Drums of chemical roll into a cabinet on a deck of these rollers, eight to a bay at 85 mm pitch. One person must move a 350 kg drum with 150 N at most.

Each end runs in a PTFE strip, at a friction of about 0.1. The strips' inner faces are 363 mm either side of the bay's middle, and the cabinet walls are at 388. Their slots are open at the top, 16.3 mm wide, with round bottoms 38 mm below the deck's top.

The design load is 400 kg, standing 25 mm off centre. If only two rollers carry it, the worse end of each sees 1,050 N. If the trolley isn't level, the first roller briefly carries a whole 350 kg drum, with 1,830 N at one end. A spill can wet the rollers with HF, HCl, KOH or H2O2, and they are lifted out for cleaning. Volume: 640 a year.

No common metal survives all these chemicals, so the roller is solid PVC, turned from bar with its journals in one piece. Being solid, it has no cavity where a spill could stay.

The journals are 20 mm, too thick for the 16.3 mm slots, so the strips' designer is asked for slots 20.3 mm wide, with their bottoms 40 mm below the deck's top. The body's radius is then 40 - 10 = 30 mm. The push for 350 kg is 3,434 N x 0.1 x 20/60 = 114 N.

The journal's root is the weakest section. A groove in each end face lets a 3 mm radius run smoothly into the journal, clear of the strip. The stress peaks about 1 mm inside the groove, 10 mm from the load, at about 1.6 times the plain bending stress. So 1,050 N gives 1.6 x 1,050 x 10 / 785 mm³ = 21 MPa. The unlevel trolley gives 37 MPa, against about 50 for PVC, so that case must stay rare. The body sees about 30 MPa if the same drum presses at mid-length.

A 16 mm journal would fit the 16.3 mm slots, but the unlevel trolley puts 1,830 x 9 / 402 mm³ = 41 MPa on its root. A sharp corner there at least doubles that, to over 80 MPa, so the journal could crack under a full drum. Even with the 3 mm radius it would see about 1.5 x 1,830 x 10 / 402 mm³ = 68 MPa.

The grooves are 3 mm deep and 7 mm wide at the mouth. Their outer sides slope, so that a spill runs out.

The body is 724 mm long, 1 mm clear of each strip. The journals are 17 mm long and end 9 mm short of the walls. Chamfers of 3 mm break the body's edges.

The part in build123d (millimetres):

```python
"""Deck roller."""

from build123d import *

ROLLER_D = 60
ROLLER_L = 724
JOURNAL_D = 20
JOURNAL_L = 17
ROOT_R = 3  # of the journal's root, and the depth of the groove that holds it
GROOVE_W = 7  # at its mouth
X = Vector(1, 0, 0)
Y = Vector(0, 1, 0)
ORIGIN = Vector(0, 0, 0)
SIDES = (-1, 1)


def outline(points, plane=Plane.XY):
    """A polygon; a third number chamfers that corner."""
    corners = []
    for before, (u, v, *edge), after in zip(points[-1:] + points[:-1], points, points[1:] + points[:1]):
        here = Vector(u, v)
        corners += [here + (Vector(*other[:2]) - here).normalized() * edge[0] for other in (before, after)] if any(edge) else [here]
    with BuildSketch(plane) as sketch:
        Polygon(*corners, align=None)
    return sketch.sketch


def turned(*points, axis=Axis.Z, mode=Mode.ADD):
    """Revolves a half section of (radius, place along the axis)."""
    across = Y if axis == Axis.X else X
    revolve(outline(points, Plane(ORIGIN, x_dir=across, z_dir=across.cross(axis.direction))), axis, mode=mode)


ROLLER_END = [(ROLLER_D / 2, -3), (ROLLER_D / 2 - 3, 0), (JOURNAL_D / 2 + GROOVE_W, 0), (JOURNAL_D / 2 + GROOVE_W - ROOT_R, -ROOT_R), (JOURNAL_D / 2, -ROOT_R), (JOURNAL_D / 2, JOURNAL_L - 1), (JOURNAL_D / 2 - 1, JOURNAL_L), (0, JOURNAL_L)]
ROLLER_OUTSIDE = [(r, s * (ROLLER_L / 2 + z)) for s in SIDES for r, z in ROLLER_END[::s]]

with BuildPart() as part:
    turned(*ROLLER_OUTSIDE)
    # The roots of the journals, at the floors of the grooves
    fillet([e for e in part.edges().filter_by(GeomType.CIRCLE) if e.radius < JOURNAL_D / 2 + 1 and abs(e.center().Z) < ROLLER_L / 2], ROOT_R)

result = part.part
```
